Beam of a press-feeding gantry, 100 a year, oily shop; carriage load 2.1 kN. x runs along, y back from the front rail's seat, z up from its axis. Ends x=-2410/2210, plates on M8 at (y,z)=(10,-54),(186,-55),(186,136),(6,142),(112,142). Front rail 34 wide, M8; lower rail 23 wide from y=33, seat z=-65, M6. Both joint at x=-104; 29 holes at 80 and 38 at 60 each way, from half a pitch. Belt 70 wide, z=94, on 184 mm pulleys at x=-2260/2100, y=42, its return run inside the beam; 40 mm drive shaft from above. Flat covers: M4, z=46/142, x=-100±(45+365k), k=0-6. Back, y=200: M10 x=-1250±80/1450±80, z=-26/108; M6 x=2060-875k±14, k=0-4, z=108. Top, z=150, (x,y): M5 (350+400k,131), k=0-4; (-1748±170,50); (-1748,50); (1708±170,24); (1708,24); (130,100/156); M8 (2030,6/112); M6 (2085,188).

One constant section has to carry two rails, house a belt and take fixings on every side, so I extrude it in 6063-T6 and saw it to 4,620. Two closed cells, below and behind the belt, stiffen it in twist. The belt channel stays open at the front, with an 82 mouth, so the drive pulley and the belt go in from there.

Metal stands where threads need it. The wall is 16 thick behind the front rail's M8 and 12 above the lower rail's M6. The back wall is 6 at mid-height, but thickens to 16 in two bands at the M10 rows.

An extrusion is not straight enough for guide rails. Both seats and their shoulders, 5 and 4 high, are therefore ground in one holding. A small relief in each corner lets the rail seat fully. The rail holes are drilled from the joint outward, so pitch errors do not add up over the whole length.

The part in CadQuery (millimetres):

```python
"""Beam."""

import math

import cadquery as cq

X_RANGE = (-1600, 1400)  # 3,000 stroke, with 356 to brake in before each buffer
X_TRIP = 10
PITCH = {4: 0.7, 5: 0.8, 6: 1, 8: 1.25, 10: 1.5, 12: 1.75}
TAP_DRILL = {4: 3.3, 5: 4.2, 6: 5, 8: 6.8, 10: 8.5, 12: 10.2}
RAIL_35 = dict(w=34, h=29, waist=25, pitch=80, screw=8, hole=9, head=14, sink=12)
RAIL_25 = dict(w=23, h=22, waist=16.6, pitch=60, screw=6, hole=7, head=11, sink=9)


def grid(us, vs):
    return [(u, v) for u in us for v in vs]


def row(first, pitch, count):
    return [first + k * pitch for k in range(count)]


def square(centre, wide, high=None):
    """The corners of a bolt pattern."""
    return grid((centre[0] - wide / 2, centre[0] + wide / 2), (centre[1] - (high or wide) / 2, centre[1] + (high or wide) / 2))


BEAM_LEFT, BEAM_RIGHT = -2410, 2210  # 4,620 long
BEAM_FRONT, BEAM_BACK, BEAM_BOTTOM, BEAM_TOP = -5, 200, -69, 150
LIP_FACE, LIP_LOW, LIP_HIGH = -2, 52, 134  # the mouth of the belt channel
CHANNEL_FLOOR, CHANNEL_ROOF = 15, 142
RAIL_GROOVE, FRONT_RAIL_EDGE = 38, -RAIL_35["w"] / 2
LOW_RAIL_EDGE, LOW_SEAT = 33, -65
LOW_RAIL_Y = LOW_RAIL_EDGE + RAIL_25["w"] / 2
RELIEF, RELIEF_DEEP = 1.5, 1  # between a seat and its shoulder
FRONT_RELIEF = [(u, FRONT_RAIL_EDGE + v) for u, v in ((0, RELIEF), (RELIEF_DEEP, RELIEF), (RELIEF_DEEP, -RELIEF_DEEP), (-RELIEF, -RELIEF_DEEP), (-RELIEF, 0))]
LOW_RELIEF = [(LOW_RAIL_EDGE + u, LOW_SEAT + v) for u, v in ((0, -RELIEF), (-RELIEF_DEEP, -RELIEF), (-RELIEF_DEEP, RELIEF_DEEP), (RELIEF, RELIEF_DEEP), (RELIEF, 0))]
LOW_SEAT_BACK = 60
BEAM_OUTLINE = [
    (BEAM_FRONT, BEAM_BOTTOM), (LOW_RAIL_EDGE, BEAM_BOTTOM), *LOW_RELIEF, (LOW_SEAT_BACK, LOW_SEAT), (LOW_SEAT_BACK, BEAM_BOTTOM),
    (BEAM_BACK, BEAM_BOTTOM), (BEAM_BACK, BEAM_TOP), (LIP_FACE, BEAM_TOP), (LIP_FACE, LIP_HIGH), (14, LIP_HIGH), (14, CHANNEL_ROOF),
    (104, CHANNEL_ROOF), (104, LIP_HIGH), (120, LIP_HIGH), (120, CHANNEL_ROOF), (142, CHANNEL_ROOF), (142, CHANNEL_FLOOR), (5, CHANNEL_FLOOR),
    (5, LIP_LOW), (LIP_FACE, LIP_LOW), (LIP_FACE, RAIL_GROOVE), (0, RAIL_GROOVE), *FRONT_RELIEF, (BEAM_FRONT, FRONT_RAIL_EDGE),
    (BEAM_FRONT, -22), (0, -22), (0, -RAIL_GROOVE), (BEAM_FRONT, -RAIL_GROOVE)]
BEAM_VOIDS = [
    [(16, 9), (16, -12), (9, -19), (9, -36), (26, -53), (62, -53), (72, -63), (163, -63), (184, -42), (184, -14), (194, -4), (194, 9)],
    [(148, CHANNEL_FLOOR), (194, CHANNEL_FLOOR), (194, 86), (184, 96), (184, 123), (165, CHANNEL_ROOF), (148, CHANNEL_ROOF)]]
BEAM_END_HOLES = [(10, -54), (186, -55), (186, 136), (6, 142), (112, 142)]
BEAM_MIDDLE = (BEAM_LEFT + BEAM_RIGHT) / 2
X_RAIL_JOINT = -104
FRONT_RAIL_ROW, LOW_RAIL_ROW = (row(size["pitch"] / 2, size["pitch"], count) for size, count in ((RAIL_35, 29), (RAIL_25, 38)))  # from the joint
FRONT_RAIL_HOLES, LOW_RAIL_HOLES = (sorted(X_RAIL_JOINT + side * u for side in (-1, 1) for u in holes) for holes in (FRONT_RAIL_ROW, LOW_RAIL_ROW))
BACK_ROWS = (-26, 108)  # thick bands in the back wall
BELT_Z = 94
PULLEY_Y = 42
DRIVE_X = 2100
FACE_HOLES = grid(row(45, 365, 7), (-48, 48))
MOTOR_PLATE_POSTS = grid([DRIVE_X - 70], (6, 112))
SHAFT_HOLE = 50
MOUNTS_X, MOUNT_Z = (-1250, 1450), sum(BACK_ROWS) / 2  # the robot is lifted by two round slings about the beam, beside its mounts
MOUNT_HOLES = square((0, 0), 160, BACK_ROWS[1] - BACK_ROWS[0])
TRAY_BRACKETS = row(2060, -875, 5)
TRAY_BRACKET_HOLES = (-14, 14)
STRIP_X = 240
STRIP_Y = 128
STRIP_HOLES = grid(row(110, 400, 5), [3])
EARTH_AT = (2085, 188)
X_FLAG = (400, (-170, 0, 170))
X_SWITCHES_X, X_SWITCHES_Y = (62, 98), (50, 24)  # each end has a lane of its own, well clear of the X chain's loose lower run
X_SWITCHES = list(zip(X_SWITCHES_X, X_SWITCHES_Y))
X_FLAGS = [(end + x + side * (X_TRIP + X_FLAG[0] / 2), y) for side, end, (x, y) in zip((-1, 1), X_RANGE, X_SWITCHES)]
X_CHAIN = dict(wide=100, high=44, radius=160, pitch=62.5, bracket=60, holes=28)
X_CHAIN_Y = STRIP_Y
X_CHAIN_ENDS = (160, 45)
X_CHAIN_HOLES = [grid([x - X_CHAIN["bracket"] / 2], (X_CHAIN_Y - X_CHAIN["holes"], X_CHAIN_Y + X_CHAIN["holes"])) for x in X_CHAIN_ENDS]
FRONT_FACE, LIP, BACK = (cq.Plane.named("XZ", (0, y, 0)) for y in (0, LIP_FACE, BEAM_BACK))
SEAT, TOP = (cq.Plane.named("XY", (0, 0, z)) for z in (LOW_SEAT, BEAM_TOP))
LEFT, RIGHT = (cq.Plane.named("YZ", (x, 0, 0)) for x in (BEAM_LEFT, BEAM_RIGHT))


def moved(points, du, dv):
    return [(u + du, v + dv) for u, v in points]


def drilled(body, plane, points, d, deep):
    """Blind holes from a plane; a negative depth runs against its normal."""
    return body.cut(cq.Workplane(plane).pushPoints(points).circle(d / 2).extrude(deep))


def tapped(body, plane, points, size, deep):
    """A blind thread; the drill goes three pitches deeper."""
    body = drilled(body, plane, points, size, deep)
    return drilled(body, plane, points, TAP_DRILL[size], deep + math.copysign(3 * PITCH[size], deep))


FACE_SCREWS = [(BEAM_MIDDLE + side * u, BELT_Z + v) for side in (-1, 1) for u, v in FACE_HOLES]
MOUNT_SCREWS = [p for x in MOUNTS_X for p in moved(MOUNT_HOLES, x, MOUNT_Z)]
TRAY_BRACKET_SCREWS = [(x + u, BACK_ROWS[1]) for x in TRAY_BRACKETS for u in TRAY_BRACKET_HOLES]
STRIP_SCREWS = moved(STRIP_HOLES, STRIP_X, STRIP_Y)
X_FLAG_SCREWS = [(x + u, y) for x, y in X_FLAGS for u in X_FLAG[1]]

beam = cq.Workplane(LEFT).polyline(BEAM_OUTLINE).close().extrude(BEAM_RIGHT - BEAM_LEFT)
for void in BEAM_VOIDS:
    beam = beam.cut(cq.Workplane(LEFT).polyline(void).close().extrude(BEAM_RIGHT - BEAM_LEFT))
beam = drilled(beam, FRONT_FACE, grid(FRONT_RAIL_HOLES, [0]), 8, -17)
beam = drilled(beam, SEAT, grid(LOW_RAIL_HOLES, [LOW_RAIL_Y]), 6, 13)
beam = tapped(beam, LIP, FACE_SCREWS, 4, -10)
beam = drilled(beam, BACK, MOUNT_SCREWS, 10, 17)
beam = drilled(beam, BACK, TRAY_BRACKET_SCREWS, 6, 17)
beam = drilled(beam, TOP, STRIP_SCREWS + X_FLAG_SCREWS + X_CHAIN_HOLES[0], 5, -9)
beam = drilled(beam, TOP, MOTOR_PLATE_POSTS, 8, -17)
beam = tapped(beam, TOP, [EARTH_AT], 6, -13)
beam = drilled(beam, TOP, [(DRIVE_X, PULLEY_Y)], SHAFT_HOLE, -9)
beam = tapped(beam, LEFT, BEAM_END_HOLES, 8, 20)
beam = tapped(beam, RIGHT, BEAM_END_HOLES, 8, -20)

result = beam
```
